A cord reel slows a satellite's boom as it runs out. This housing holds the cord's spool and a centrifugal brake geared to it. Eight a year.

Datum: the spool's axis at mid-drum; y toward the bulkhead, z down.
- Spool: 71 mm across, 23 mm long. Below it a gear, 87.6 mm across, ends at z = 20.2.
- The 0.7 mm cord leaves toward -y and must not jump its groove. It can snatch with 150 N, 35 mm to one side and 10 above mid-drum.
- Brake axis: y = 48.6. Above the spool its weights swing out to radius 34 and rub there; its pinion is level with the gear.
- Bearings: flanged, 8 × 16 × 5; one above the spool, two for the brake.
- A 6 mm sprung pad presses on the spool from above at (-27, 16).
- Bulkhead face: y = 76, from z = -12 down, with two M4 screws at x = ±10, z = 3. Above that the space is free out to x = ±40.
- Covers close the drum's top and the block's bottom. The bottom one holds the spool's lower bearing, and a pilot on it, 88.96 across and 2 high, centres it in the block.
- The spool's shaft ends above the web in a 6 mm hexagon, up to z = -28.7, where a socket winds it from above.

One block locates both axes, so their distance, and with it the gears' mesh, comes from one machine. I mill it from 6061 from both sides.

Above a 4.7 web is the brake's drum, bored 68, with walls of 4 at the middle of its sides. Its bore is hard anodised, because the weights rub there. Below the web, a 71.5 slot closes round the spool with 0.25 of clearance, less than the cord's thickness, and opens toward -y to let the cord out. Under that, an 89 room clears the gear by 0.7. It also centres the bottom cover, and with it the spool's lower end, with 0.04 of play, so I bore it in one clamping with the bearings' seats.

Both brake bearings sit in one 15.99 bore, 29.7 long, so they are in line. A 6.2 hole guides the pad.

A 36 wide neck reaches the bulkhead, with two M4 threads. The snatch loads the worse screw with 150 × 35 / 20 + 75 = 338 N. It also pulls 13 above the screws and tips the neck about its lower edge, 22 below them, which adds 150 × 13 / 22 / 2 = 44 N. The sum, 382 N, is little for M4. M3 threads take both covers; two small ears carry those that the disc has no room for.

The model, in CadQuery:

```python
"""Reel block."""

from math import copysign, cos, hypot, radians, sin, sqrt
import cadquery as cq

PITCH = {3: 0.5, 4: 0.7, 5: 0.8, 6: 1, 6.35: 0.907, 8: 1.25, 10: 1, 12: 1}  # M10 and M12 are fine threads, 6.35 is 1/4-28 UNF
POCKET_R = 9
FRONT_R = 380
REEL_X, REEL_R, REEL_W, REEL_NECK, REEL_EAR, REEL_EARS = -90, 304, 96, 36, 5, (50, -30)  # ears: radius and angle
REEL_SCREWS = [(REEL_X + s * 10, -3) for s in (-1, 1)]
GUARD_GAP = 0.25
SPOOL_D = 71
MODULE = 0.6
WHEEL_TEETH = 144
PINION_TEETH = 18
GEAR_ROOM = 89
BEARING = (8, 16, 5)
BEARING_FLANGE = (18, 1.1)
BEARING_SPACER = 22
BEARING_SEAT = 15.99
DRUM_TOP = -36
REEL_ROOF = -14
REEL_STEP = 11
REEL_FOOT = 25
DRUM_D = 68
DRUM_W = 76
DRUM_CORNER = 12
DRAG_D, DRAG_AT = 6, (-27, 16)  # a sprung pad presses on the spool: 2 N at the cord, which stays as taut as it was wound


def polar(r, angle, y=0):
    """The point r out and y across, turned by angle."""
    a = radians(angle)
    return r * cos(a) - y * sin(a), r * sin(a) + y * cos(a)


def circle_of(pcd, count, first=0):
    return [polar(pcd / 2, first + 360 * k / count) for k in range(count)]


def level(z, points=((0, 0),)):
    """Places at height z."""
    return cq.Workplane("XY", origin=(0, 0, z)).pushPoints(points)


def drill(places, d, depth):
    """Cutters along the normal of the places, or against it if depth is negative."""
    return places.circle(d / 2).extrude(depth)


def tap(places, m, depth):
    """A thread, and its core hole three pitches deeper."""
    core = drill(places, m - PITCH[m], depth + copysign(3 * PITCH[m], depth))
    return drill(places, m, depth).union(core)


def nearest(body, *points):
    """The upright edges nearest to the points."""
    edges = body.edges("|Z").vals()
    return body.newObject([min(edges, key=lambda e: hypot(e.Center().x - x, e.Center().y - y)) for x, y in points])


REEL_FACE, BRAKE_Y = FRONT_R - REEL_R, MODULE * (WHEEL_TEETH + PINION_TEETH) / 2
REEL_HOLES = [polar(*REEL_EARS), polar(REEL_EARS[0], 180 - REEL_EARS[1]), (0, REEL_FACE - 9)]
COVER_SCREWS = [(x, BRAKE_Y + y) for x, y in circle_of(DRUM_W + 9, 2, 135)]
PINION_SEAT = REEL_STEP + BEARING_FLANGE[1]
ROTOR_SEAT = PINION_SEAT - 2 * BEARING[2] - BEARING_SPACER
DRUM_FLOOR = ROTOR_SEAT + BEARING_FLANGE[1] + 0.1  # the flanges of the brake's two bearings keep its shaft in, and 0.1 of play keeps the pull of the screw in the shaft's end off the balls


def reel_plate(neck, bottom, top):
    """A disc with two ears, and a neck of that length toward the bulkhead."""
    height = top - bottom
    plate = (
        level(bottom).circle(REEL_W / 2).extrude(height)
        .union(level(bottom, [(0, neck / 2)]).rect(REEL_NECK, neck).extrude(height))
        .union(level(bottom, REEL_HOLES[:2]).circle(REEL_EAR).extrude(height))
    )
    roots = [(s * x, y) for s in (-1, 1) for x, y in ((REEL_NECK / 2, REEL_W / 2), *(polar(REEL_W / 2, REEL_EARS[1], t * REEL_EAR) for t in (-1, 1)))]
    return nearest(plate, *roots).fillet(POCKET_R)


def drum_plate(bottom, top):
    return level(bottom, [(0, BRAKE_Y)]).rect(DRUM_W, DRUM_W).extrude(top - bottom).edges("|Z").fillet(DRUM_CORNER)


def make_reel_block():
    """The brake's drum above a web, and below it the spool's guard, which is open toward -y, where the cord leaves, and the room of the gears."""
    web = reel_plate(REEL_FACE, DRUM_FLOOR, REEL_ROOF).union(drum_plate(DRUM_FLOOR, REEL_ROOF))
    web = nearest(web, *[(s * DRUM_W / 2, sqrt(REEL_W ** 2 - DRUM_W ** 2) / 2) for s in (-1, 1)]).fillet(POCKET_R)

    spool_d = SPOOL_D + 2 * GUARD_GAP
    spool_room = level(REEL_ROOF, [(0, -REEL_W)]).slot2D(2 * REEL_W + spool_d, spool_d, 90).extrude(REEL_FOOT - REEL_ROOF)
    guard = reel_plate(REEL_FACE, REEL_ROOF, REEL_FOOT).cut(spool_room)

    block = web.union(drum_plate(DRUM_TOP, DRUM_FLOOR)).union(guard)
    reel_face = cq.Workplane("XZ", origin=(0, REEL_FACE, 0)).pushPoints([(x - REEL_X, -y) for x, y in REEL_SCREWS])
    return (
        block
        .cut(drill(level(REEL_STEP), GEAR_ROOM, REEL_FOOT - REEL_STEP))
        .cut(drill(level(REEL_STEP, [(0, BRAKE_Y)]), BEARING_FLANGE[0] + 2, REEL_FOOT - REEL_STEP))
        .cut(drill(level(DRUM_TOP, [(0, BRAKE_Y)]), DRUM_D, DRUM_FLOOR - DRUM_TOP))
        .cut(drill(level(REEL_STEP, [(0, 0), (0, BRAKE_Y)]), BEARING_SEAT, DRUM_FLOOR - REEL_STEP))
        .cut(drill(level(REEL_ROOF, [DRAG_AT]), DRAG_D + 0.2, DRUM_TOP - REEL_ROOF))
        .cut(tap(level(DRUM_TOP, COVER_SCREWS), 3, 8))
        .cut(tap(level(REEL_FOOT, REEL_HOLES), 3, -8))
        .cut(tap(reel_face, 4, 12))
    )


result = make_reel_block()
```
